Lying on top of four arm roots, this plate holds them down and carries a quadcopter's electronics back to the tail. From the rotor pattern's centre, y to the rear, M3 screws rise from below at (±20.3, ±35.0) mm and must find a thread here, each pulling up to 254 N. Four more M3 screws stand up from it at (±15.25, ±15.25) to carry circuit boards; their heads hide underneath. Posts 5 mm across stand on it at (±9.2, ±29.9) and (±9.3, 82), with M3 screws from below. A transmitter takes M2 screws on a 20 mm square centred at y = 64.5. A 10 mm capacitor lies along the centre line from y = 26.5 to 46.5 and is held by a 2.5 mm cable tie. Dry outdoor use; 50,000 a year.

Eight screws need threads in a thin plate, and threads cut in laminate wear out with use. I rout 3 mm phenolic laminate on a carbon-fabric base and give it eight 4.2 mm holes for steel press nuts, put in from above. The pull of an outer screw then seats the nut's flange: 254 N on a ring from 4.2 to 6.3 mm, 17 mm², is 15 MPa. In the board positions the same nuts hold the screws upright while the boards go on.

Screws into the posts pass through 3.2 mm holes, and the transmitter's through 2.2 mm holes. Two slots, 4.7 x 2.2 mm, let the cable tie round the capacitor at y = 38.5.

The plate is about 129 mm long. It starts just ahead of the front roots, is 55 mm wide at the roots and narrows behind them to what transmitter and tail posts need. Two windows under the transmitter save mass.

The part in CadQuery (millimetres):

```python
"""Clamp plate. Lies on the arm roots, runs on to the tail, and carries the electronics."""

import math

import cadquery as cq

CLAMP_T = 3
ROTOR_X, ROTOR_Y = 111.5, 96.5
ROTORS = {"front right": (-1, -1, -1, -35), "front left": (1, -1, 1, -10), "rear left": (1, 1, -1, 66), "rear right": (-1, 1, 1, -7)}
ARM_ANGLE = 34
ARM_HOLES = [(-110, 0), (-122, 2)]
TIE_W = 2.5
TIE_T = 1
M3_CLEAR, M2_CLEAR, PRESS_NUT_HOLE = 3.2, 2.2, 4.2
STACK, VTX_PITCH = 30.5, 20  # the standard 30.5 mm and 20 mm square board patterns
TAIL_POST = (9.3, 82)
WAIST = [(28.5, -33.5, 5), (20, -23, 8), (20, 23, 8), (28.5, 33.5, 5)]
CLAMP_EDGE = [(9, -36.5, 6), (22.5, -43, 5), *WAIST, (23.5, 41.5, 5), (15.5, 45, 5), (20, 64, 20), (15, 78, 10), (15, 87.5, 5.5)]
WINDOW_R = 1.1
TAIL_WINDOW = [(1.5, 57), (11, 64.5), (1.5, 72)]
CENTRE_HOLE_D = 8
CAP_D = 10
CAP_LENGTH = 20
CAP_Y = 26.5
CAP_TIE_Y = 38.5
VTX_W = 26
VTX_AIR = 5
VTX_Y = CAP_Y + CAP_LENGTH + VTX_AIR + VTX_W / 2


def on_arm(x, y=0.0):
    """Where a point of the rear left arm lies in plan."""
    a = math.radians(ARM_ANGLE)
    return ROTOR_X + x * math.cos(a) - y * math.sin(a), ROTOR_Y + x * math.sin(a) + y * math.cos(a)


def both(point):
    return [(-point[0], *point[1:]), point]


def four(point):
    return [(sx * point[0], sy * point[1]) for sx, sy, *_ in ROTORS.values()]


OUTER_BOLTS, INNER_BOLTS = (four(on_arm(*hole)) for hole in ARM_HOLES)
STACK_BOLTS = four((STACK / 2, STACK / 2))
VTX_BOLTS = [(x, VTX_Y + y) for x, y in four((VTX_PITCH / 2, VTX_PITCH / 2))]
SHORT_POSTS = INNER_BOLTS + both(TAIL_POST)


def rounded(corners):
    """The plate inside corners (x, y, radius)."""
    body = cq.Workplane("XY").polyline([c[:2] for c in corners]).close().extrude(CLAMP_T)
    for x, y, radius in corners:
        corner = cq.selectors.NearestToPointSelector((x, y, CLAMP_T / 2))
        body = body.edges("|Z").edges(corner).fillet(radius)
    return body


def symmetric(half):
    return rounded(half + [(-x, y, r) for x, y, r in reversed(half)])


window = cq.Workplane("XY").polyline(TAIL_WINDOW).close().extrude(CLAMP_T).edges("|Z").fillet(WINDOW_R)

plate = (
    symmetric(CLAMP_EDGE)
    .cut(window)
    .cut(window.mirror("YZ"))
    .faces(">Z")
    .workplane(origin=(0, 0, 0))
    .pushPoints([(0, 0)])
    .hole(CENTRE_HOLE_D)
    .pushPoints(OUTER_BOLTS + STACK_BOLTS)
    .hole(PRESS_NUT_HOLE)
    .pushPoints(SHORT_POSTS)
    .hole(M3_CLEAR)
    .pushPoints(VTX_BOLTS)
    .hole(M2_CLEAR)
    .pushPoints(both((CAP_D / 2 + TIE_T, CAP_TIE_Y)))
    .slot2D(TIE_W + 2 * WINDOW_R, 2 * WINDOW_R, 90)
    .cutThruAll()
)

result = plate
```
